- The fixed half of a door latch: a stainless pawl turns in behind it and draws the door against its soft seal.
- Datum: the chamber's side wall (distances outward), the door's front face (depths) and the height of the latch axis.
- Pawl, door fully home: depth 12.3 to 15.3, arm 9.8 wide, reaching 17 out and sweeping to 17.3; hub to 5.5, heel sweeping to 8.4. It comes down from above through 90°.
- The seal first holds the door 0.8 forward of home. Latching must bring that to 0.4; vacuum does the rest, and the chamber's face takes its force.
- The door's edge reaches 6.5 out.
- Wall, starting at depth 18: M4 threads at depth 26, 12 above and below the axis; between them a 4 mm pin stands 4 out.
- An M8x1 proximity sensor, range 2, must see the latched pawl from behind.
- The cover's inner face is at depth 1.5.
- Knob torque about 0.65 N m (estimate, to be tested).
- 60 a year. All in mm.

What matters here is the depth of one face. The pawl rests on a land at depth 11.9 mm, 0.4 mm forward of its final place, which gives the seal its first squeeze. Above the land a ramp runs 1.5 mm further forward over 13.1 mm of height, so the pawl enters freely while the door still stands 0.8 mm out.

Clearance holes of 4.5 mm would let the M4 screws shift the keeper by 0.25 mm, more than half of that squeeze. A reamed hole on the wall's pin sets the depth instead.

The lip starts 9.5 mm from the wall. That clears the door's edge by 3 mm and the hub by 4 mm, and leaves 7.5 mm of pawl behind it. The pawl's heel decides this: it sweeps to 8.4 mm while the pawl still stands forward of the land. A lip at 8.5 mm would clear it by only 0.1 mm, less than hinge and milling can hold; at 9.5 mm the heel has 1.1 mm. The slot is 19 mm deep, 1.7 mm beyond the pawl's sweep. The 14 mm of metal behind the slot carries the sensor's thread.

I mill it from 6061 and hard anodise it 25 µm, because a steel pawl slides on the ramp at every closing. The reamed hole and the sensor's thread are plugged for this: the coat would close the hole by about 0.025 mm, and it would no longer go over the pin.

The model, in FreeCAD:

```python
"""Latch keeper. x = 0 is the chamber's wall and outward is -x; y is the depth from the door's front face; z = 0 is the latch axis. The pawl comes down a ramp behind its lip."""

import FreeCAD as App
import Part
from FreeCAD import Vector

RIGHT = Vector(1, 0, 0)
LEFT = Vector(-1, 0, 0)
FRONT = Vector(0, -1, 0)
SIDES = (-1, 1)
CLEAR = {2: 2.2, 3: 3.4, 4: 4.5, 5: 5.5, 6: 6.6, 8: 9}
PIN_D = 4
WAVE_ROOM = 0.8
DOOR_T = 12
SEAL_PLATE_T = 6
FACE_Y = DOOR_T + SEAL_PLATE_T
DOOR_FLOAT = 0.4  # play of hinge and latch: the knob squeezes the door's ring by 0.4, and vacuum draws the door on to the metal
FITTING_BACK = 33
FITTING_SCREW_Y = 26
KEEPER_SCREW_Z = 12
THRUST_T = 0.5
LATCH_WASHER, WAVE_SEAT = (6.4, 12, 1.6), (12.5, 2.6)  # washer: bore, outside, thickness; its seat in the door's back: diameter, depth
PAWL_L = 18
PAWL_W = 9.8
PAWL_Y = DOOR_T - WAVE_SEAT[1] + WAVE_ROOM + LATCH_WASHER[2] + THRUST_T
KEEPER_W, KEEPER_H, KEEPER_FRONT, KEEPER_LIP, SENSOR_X = 27, 36, 5, -9.5, -12.5  # width, lip and sensor from the chamber's wall; front from the door's front face
KEEPER_FACE, KEEPER_RISE, KEEPER_THROAT, KEEPER_FLOOR = PAWL_Y - DOOR_FLOAT, 1.5, FACE_Y + 1, -PAWL_L - 1
KEEPER_RAMP = [(KEEPER_FACE, -KEEPER_H / 2), (KEEPER_FACE, PAWL_W / 2), (KEEPER_FACE - KEEPER_RISE, KEEPER_H / 2)]
KEEPER_PIN_OUT = 4


def block(x0, x1, y0, y1, z0, z1):
    return Part.makeBox(x1 - x0, y1 - y0, z1 - z0, Vector(x0, y0, z0))


def drill(points, way, d, depth):
    return [Part.makeCylinder(d / 2, depth, Vector(*p), way) for p in points]


def ream(points, way, d, depth):
    """Blind seats; the drilled hole runs on under the reamer."""
    return drill(points, way, d, depth) + drill(points, way, round(d - 0.2, 1), depth + 1)


def profile(points):
    """A closed outline in the YZ plane."""
    corners = [Vector(0, y, z) for y, z in points]
    return Part.Face(Part.makePolygon(corners + corners[:1]))


top = KEEPER_H / 2
screws = [(-KEEPER_W, FITTING_SCREW_Y, s * KEEPER_SCREW_Z) for s in SIDES]

keeper = block(-KEEPER_W, 0, KEEPER_FRONT, FITTING_BACK, -top, top)
keeper = keeper.cut(block(KEEPER_LIP, 0, 0, KEEPER_THROAT, -top, top))
ramp = profile([*KEEPER_RAMP, (KEEPER_THROAT, top), (KEEPER_THROAT, -top)])
keeper = keeper.cut(ramp.extrude(Vector(KEEPER_FLOOR, 0, 0)))

holes = drill([(SENSOR_X, FITTING_BACK, 0)], FRONT, 8, FITTING_BACK - FACE_Y)  # M8x1
holes += ream([(0, FITTING_SCREW_Y, 0)], LEFT, PIN_D, KEEPER_PIN_OUT + 0.5)
holes += drill(screws, RIGHT, CLEAR[4], KEEPER_W)
for hole in holes:
    keeper = keeper.cut(hole)

result = keeper.removeSplitter()
Part.show(result)
```
